- Spacer between the lid and the floor of a suction gripper's vacuum chamber; it forms the chamber's side wall.
- Lid and floor: both 600 × 400 mm, corners R10, each sealed to it by a flat gasket.
- Clamping screws M5, from the centre: (±60, ±190), (±180, ±190), (±290, ±190), (±290, ±70), (0, ±70), (±120, ±70).
- Sixty threaded stubs, 13.2 mm across, stand 2 mm up from the floor: ten columns at 60 mm, six rows at 70 mm, centred.
- Air from all of them, up to 1080 l/min, leaves through a port 80 × 30 mm in the lid at (155, 0).
- Vacuum of 60 kPa draws lid and floor together with about 12 kN.
- Yearly need: 100.

Lid and floor would sag toward each other if only the rim held them. Ribs 12 mm wide therefore stand in from the long sides to the inner screws at x = 0 and ±120, where they end in 16 mm rounds. Shorter ones come in from the short sides at y = ±70. All of them run midway between the stubs.

No rib crosses the chamber. The middle stays open over 124 mm, and at 15 mm height even 1080 l/min passes there at 18 l/s / (124 × 15 mm), under 10 m/s.

The rim is 17 mm wide. That leaves 4 mm of metal inside the screw holes for the gasket, and 1.4 mm to the outermost stubs.

The outline is the same through the whole thickness, so it is laser cut from 15 mm 6061 plate, with inner corners of 6 mm. The 22 holes are drilled in a jig, and the frame is anodised.

The model, in FreeCAD:

```python
"""Plenum frame."""

import math

import FreeCAD as App
import Part
from FreeCAD import Vector

CLEAR_M5 = 5.5
PLATE_L, PLATE_W, PLATE_R = 600, 400, 10
FRAME_T = 15
RIM_SCREW_EDGE, RIM_SCREW_X = 10, (60, 180)
MID_SCREW_X, MID_SCREW_Y = 120, 70
RIM_W, WINDOW_R = 17, 6
RIB_W, RIB_END_D, SIDE_RIB_X = 12, 16, 230


def both(xs, ys):
    """Places mirrored about both axes."""
    return sorted({(i * x, j * y) for x in xs for y in ys for i in (-1, 1) for j in (-1, 1)})


RIM_X, RIM_Y = PLATE_L / 2 - RIM_SCREW_EDGE, PLATE_W / 2 - RIM_SCREW_EDGE
MID_SCREWS = both((0, MID_SCREW_X), (MID_SCREW_Y,))
PLENUM_SCREWS = both((*RIM_SCREW_X, RIM_X), (RIM_Y,)) + both((RIM_X,), (MID_SCREW_Y,)) + MID_SCREWS
BAND_OUT = MID_SCREW_Y + RIB_END_D / 2


def block(length, width):
    """A block of the frame's thickness, centred on the origin in x and y."""
    return Part.makeBox(length, width, FRAME_T, Vector(-length / 2, -width / 2, 0))


def upright_edges(shape):
    return [e for e in shape.Edges if abs(e.CenterOfMass.z - FRAME_T / 2) < 0.1]


def rib(root_a, end_a, tip, end_b, root_b):
    """A straight rib with a round end through tip."""
    a, b, t, c, d = [Vector(x, y, 0) for x, y in (root_a, end_a, tip, end_b, root_b)]
    outline = Part.Wire([
        Part.LineSegment(a, b).toShape(),
        Part.Arc(b, t, c).toShape(),
        Part.LineSegment(c, d).toShape(),
        Part.LineSegment(d, a).toShape(),
    ])
    return Part.Face(outline).extrude(Vector(0, 0, FRAME_T))


def frame_window():
    """The opening in the rim, with ribs that stand in from it between the stubs and leave one open chamber."""
    half = RIB_W / 2
    end_r = RIB_END_D / 2
    neck = math.sqrt(end_r**2 - half**2)
    ribs = []
    for x, y in MID_SCREWS:
        side = math.copysign(1, y)
        root, end = side * PLATE_W / 2, y + side * neck
        ribs.append(rib((x - half, root), (x - half, end), (x, y - side * end_r), (x + half, end), (x + half, root)))
    for x, y in both((SIDE_RIB_X,), (MID_SCREW_Y,)):
        side = math.copysign(1, x)
        root = side * PLATE_L / 2
        ribs.append(rib((root, y - half), (x, y - half), (x - side * half, y), (x, y + half), (root, y + half)))
    window = block(PLATE_L - 2 * RIM_W, PLATE_W - 2 * RIM_W).cut(ribs)

    corners = []
    for e in upright_edges(window):
        x, y = abs(e.CenterOfMass.x), abs(e.CenterOfMass.y)
        on_rim = x > PLATE_L / 2 - RIM_W - 0.1 or y > PLATE_W / 2 - RIM_W - 0.1
        on_neck = MID_SCREW_Y + 1 < y < BAND_OUT and x < MID_SCREW_X + RIB_W
        if on_rim or on_neck:
            corners.append(e)
    return window.makeFillet(WINDOW_R, corners)


plate = block(PLATE_L, PLATE_W)
plate = plate.makeFillet(PLATE_R, upright_edges(plate))
holes = [Part.makeCylinder(CLEAR_M5 / 2, FRAME_T + 2, Vector(x, y, -1)) for x, y in PLENUM_SCREWS]
frame = plate.cut(frame_window()).cut(holes)

result = frame
Part.show(result)
```
